Lay out the outline and drilling of a board that splits a quadcopter's battery supply four ways. It carries 30 A in and 7.5 A out to each speed controller. Two a year.

From one datum, with y toward the tail:
- It sits on two M3 stand-offs at (±25, -5).
- The battery's two 14 AWG leads come down from above and are soldered at (-17, -5), minus, and (-9, -5), plus.
- Four right-angle XT30 sockets face the tail, with their noses past the board's edge. Each has two 1.6 mm legs, 5 mm apart and 8 mm behind its shoulder, and two 0.8 mm pegs, 11 mm apart and 3 mm behind it. The leg toward -x is minus. Each socket is 12.6 mm wide over the pegs.
- Room: 80 x 30 mm.

Four sockets of 12.6 mm in a row set the length. At 14.5 mm spacing they keep 1.9 mm between them, and with the corner radii of 3 mm the board comes to 62 mm.

Its rear edge is at y = 11, level with the sockets' shoulders, so plugs go on without touching the board. That puts the legs at y = 3 and the pegs at y = 8. The stand-offs and battery leads share the line at y = -5, and the board ends 6 mm beyond it, 22 mm wide in all.

The holes are 1.9 mm for the legs, 1 mm for the pegs, 2.4 mm for the battery wires and 3.2 mm for the screws.

The material is 1.6 mm FR4, etched in heavy copper for the 30 A. Minus takes the top face and plus the underside, so no track has to cross another. The holes still pass through both faces: the copper of each face must stop 1 mm short of the other pole's pads and of every peg hole, and on both faces it must stay outside an 8 mm circle round each screw hole, or a metal peg or a steel screw can short the battery.

CAD program (build123d, mm):

```python
"""Distribution board."""

from build123d import *

M3_CLEAR = 3.2
ROTORS = [("front left", 1, -1, 1, 90, 10), ("front right", -1, -1, -1, 0, 15), ("rear right", -1, 1, 1, 270, 10), ("rear left", 1, 1, -1, 180, 15)]
MAIN_HOLE = 2.4
MAIN_PADS = [(-17, -5), (-9, -5)]
PCB_T, PCB_R = 1.6, 3
PDB_L = 62
PDB_W = 22
PDB_HOLES = [(-25, -5), (25, -5)]
XT30_SPACING = 14.5
XT30_PITCH = 5
XT30_HOLE = 1.9
XT30_LEG_Y = -8
XT30_PEG_PITCH = 11
XT30_PEG_HOLE = 1
XT30_PEG_Y = -3
PITCH = 2.54
OUTLETS = [side * (1 + end / 2) * XT30_SPACING for _, side, end, *_ in ROTORS]  # x of each rotor's socket, on the distribution board's rear edge


def row(count, pitch=PITCH):
    """Places of a centred row."""
    return [(k - (count - 1) / 2) * pitch for k in range(count)]


legs = [(x + u, PDB_W / 2 + XT30_LEG_Y) for x in OUTLETS for u in row(2, XT30_PITCH)]
pegs = [(x + u, PDB_W / 2 + XT30_PEG_Y) for x in OUTLETS for u in row(2, XT30_PEG_PITCH)]
with BuildPart() as board:
    with BuildSketch():
        RectangleRounded(PDB_L, PDB_W, PCB_R)
        for places, d in ((PDB_HOLES, M3_CLEAR), (MAIN_PADS, MAIN_HOLE), (legs, XT30_HOLE), (pegs, XT30_PEG_HOLE)):
            with Locations(*places):
                Circle(d / 2, mode=Mode.SUBTRACT)
    extrude(amount=PCB_T)

result = board.part
```
